Loop handles on a transport chair can be set to different angles. Each sits on the end of a bar and locks on dogs, and this hand-turned piece keeps it there.

- Datum: the outer face of the loop's hub, 43.2 in diameter, with a 20.6 bore.
- The bar ends 2 inside that face and has an M8 thread, 20 deep.
- To reset the angle, the user backs the piece off until the loop can move out 4.5. The piece must stay on the bar meanwhile.
- The screw is a standard M8 × 20 hexagon bolt, head 13 across flats and 5.3 high.
- A soft plug for a 40 mm hole, 3 thick, covers the outside.
- It may stand out by 25 at most.
- The dogs take the torque; this piece sees only side pulls of 150 N.
- Bare hands or gloves, rain. 800 a year.

The bolt's head sits in a hexagon pocket, 13 across flats and 6 deep, and is glued there, so hand torque goes into it without slip. Under it lies a 4 mm floor. That leaves 20 - 4 - 2 = 14 of thread in the bar, and 9.5 when the loop is moved out by 4.5.

Outside, the piece starts at 43.2 to run on flush from the hub and widens to 44 over its height of 20. This slight taper is also its draft. A solid knob of that size would sink as it cooled, so I hollow it into a skirt of about 3 mm with a 20 mm boss round the bolt.

The mouth has a 40 mm recess, 2.5 deep, for the soft plug. The mould parts at the rim and needs no slides. PA6 with 30% glass holds the bolt's clamping and bears rain and knocks.

A smooth cone would miss the need for wet hands and gloves. To clamp the loop with the 150 N of a side pull takes about 0.6 N·m: 0.1 in the thread and 0.5 against the hub's face. With a friction of 0.2 on a 44 mm round, the fingers would have to pinch with 0.6 / (0.2 × 0.044) = 68 N, too much for a weak hand. So twelve half-round ribs, 1.5 high, run from 3 above the hub's face up to the rim. Where a rib's flank leans 45°, it passes on (1 + 0.2) / (1 - 0.2) = 1.5 times what presses on it. If only a third of the pinch lands on such flanks, the grip is worth 1.5 / 3 + 0.2 × 2 / 3 = 0.63, and 0.6 / (0.63 × 0.044) = 22 N is enough. The ribs narrow from 3 wide at the rim to 2.4 at their foot, so they leave the mould without slides too.

CAD program (FreeCAD, mm):

```python
"""Handle clamp."""

import math
import FreeCAD as App
import Part
from FreeCAD import Vector


def polar(r, angle):
    return (r * math.cos(math.radians(angle)), r * math.sin(math.radians(angle)))


def ring(r, count, first=0):
    return [polar(r, first + 360 * k / count) for k in range(count)]


HUB_R = 22


def section(*corners):
    """Half of a turned piece's section, as (radius, z) corners."""
    points = [Vector(r, 0, z) for r, z in corners]
    return Part.Face(Part.makePolygon(points + points[:1]))


def hexagon(across_flats, z):
    points = [Vector(x, y, z) for x, y in ring(across_flats / math.sqrt(3), 6)]
    return Part.Face(Part.makePolygon(points + points[:1]))


CLAMP_HEIGHT, CLAMP_SEAT = 20, 4
RIBS, RIB_FROM, RIB_R = 12, 3, 1.5


def make_handle_clamp():
    profile = section((4.1, 0), (HUB_R - 0.4, 0), (HUB_R, CLAMP_HEIGHT), (20, CLAMP_HEIGHT), (20, CLAMP_HEIGHT - 2.5), (18.9, CLAMP_HEIGHT - 2.5), (18.6, CLAMP_SEAT), (10, CLAMP_SEAT), (9.8, CLAMP_SEAT + 6), (4.1, CLAMP_SEAT + 6))
    clamp = profile.revolve(Vector(0, 0, 0), Vector(0, 0, 1), 360)
    clamp = clamp.cut(hexagon(13, CLAMP_SEAT).extrude(Vector(0, 0, 6)))
    # half-round ribs for wet hands; they widen to the rim, so that they draw
    rib = Part.makeCone(RIB_R - 0.3, RIB_R, CLAMP_HEIGHT - RIB_FROM, Vector(-HUB_R, 0, RIB_FROM))
    ribs = [rib.rotated(Vector(0, 0, 0), Vector(0, 0, 1), 360 * (k + 0.5) / RIBS) for k in range(RIBS)]
    return clamp.multiFuse(ribs).removeSplitter()


result = make_handle_clamp()
Part.show(result)
```
